- Running surface for the shaft seal of a robot's driven wheel, and spacer between its outer bearing and its hub.
- Datum: the bearing's outer face. The hub's face is 16 mm further out.
- Axle: 25 mm diameter. Bearing inner ring: 33.6 mm outside. Hub: 50 mm outside.
- Seal: 35 x 52 x 7 mm, fixed in the housing from 6 to 13 mm out. It is pushed on after this part is in place.
- An M16 axle nut clamps bearing, spacer and hub together.
- Turns at up to 60 rpm in one direction or the other, with wet grass and grit outside the seal.
- Two per robot, 60 a year. It should be replaceable without a new axle.

Grit under a seal lip wears a groove, and here that groove should end up in a cheap ring and not in the axle. The ring is turned from C45, then hardened and ground on its 35 mm outside, where the lips run.

It is 16 mm long, so the axle nut clamps it squarely between bearing and hub. A 25.05 mm bore slides over the 25 mm axle and comes off again without a press.

Both ends are chamfered 1.5 mm deep over a length of 2.5 mm. The seal's lip climbs that slope without being cut. The full diameter remains from 2.5 to 13.5 mm, which covers the seal's 6 to 13. The end faces are still 32 mm across, enough to bear on the bearing's inner ring. Both ends are alike, so it can't be fitted the wrong way round.

The part in CadQuery (millimetres):

```python
"""Seal sleeve."""

import cadquery as cq

AXLE_D = 25
SLEEVE_D, SLEEVE_L = 35, 16
SLEEVE_OUTSIDE = [(SLEEVE_D - 3, 0), (SLEEVE_D, 2.5), (SLEEVE_D, SLEEVE_L - 2.5), (SLEEVE_D - 3, SLEEVE_L)]
SLEEVE_BORE = AXLE_D + 0.05
profile = [(SLEEVE_BORE, 0), *SLEEVE_OUTSIDE, (SLEEVE_BORE, SLEEVE_L)]

result = (
    cq.Workplane("XZ")
    .polyline([(d / 2, z) for d, z in profile])
    .close()
    .revolve(360, (0, 0, 0), (0, 1, 0))
)
```
